When a circuit breaker closes, its cam swings 35 degrees and stretches the spring that will later open the contacts; this part stands on the cam and holds the spring's hook. The cam is 5 mm thick, of 450 HB steel, with a 9.97 mm through hole; measured from its front face, the hook's 5 mm wire is centred 21.8 mm out and a fixed plate stands 42 mm out. The spring pulls at right angles to the post, with 360 N open and 850 N closed, and its hook must turn on the post without wandering along it, for 30 years indoors and in 2,000 breakers a year.

This is a short cantilever loaded near its tip, and it is most stressed where it leaves the cam. There 850 N x 21.8 mm over the 99 mm³ section modulus of a 10 mm pin gives 187 MPa, repeated at every closing. I turn it from 42CrMo4 bar that is already tempered, so no hardening follows, and blacken it.

The diameter is 10.03 mm, a press fit in the 9.97 mm hole. A chamfer 0.5 mm long leads it in.

The hook lies in a neck 8 mm in diameter and 5.6 mm wide. That is 0.3 mm wider on each side than the 5 mm wire, enough to turn freely. The shoulders are 1 mm high and meet the round wire below its widest part, so they stop it after 0.8 mm either way. The neck costs no strength: even then its edge is only 3.6 mm from the line of pull, so it sees 850 x 3.6 / 50 = 61 MPa, against 850 x 22.6 / 99 = 194 MPa at the cam. Beyond it, 2.7 mm of full diameter forms the outer shoulder, and the post ends well short of the fixed plate.

The part in CadQuery (millimetres):

```python
"""Spring post."""

import cadquery as cq

CAM_Y = 331.3  # the cam's back face, as a depth in the breaker
OPENING_Y = 304.5  # the middle of the hook's wire, likewise
TIGHT = 0.03  # what a press fit has in its sizes


def recess(d, z0, z1, outer=40):
    """A square groove, down to the diameter d."""
    return cq.Workplane("XY", origin=(0, 0, z0)).circle(outer / 2).circle(d / 2).extrude(z1 - z0)


def make_spring_post():
    """The opening spring's hook lies in its neck.
    z = 0 is the cam's back face, 5 mm behind its front face; z runs out along the post."""
    d, neck = 10 + TIGHT, CAM_Y - OPENING_Y
    return (
        cq.Workplane("XY")
        .circle(d / 2)
        .extrude(neck + 5.5)
        .faces("<Z")
        .edges()
        .chamfer(0.5)
        .cut(recess(8, neck - 2.8, neck + 2.8))
    )


result = make_spring_post()
```
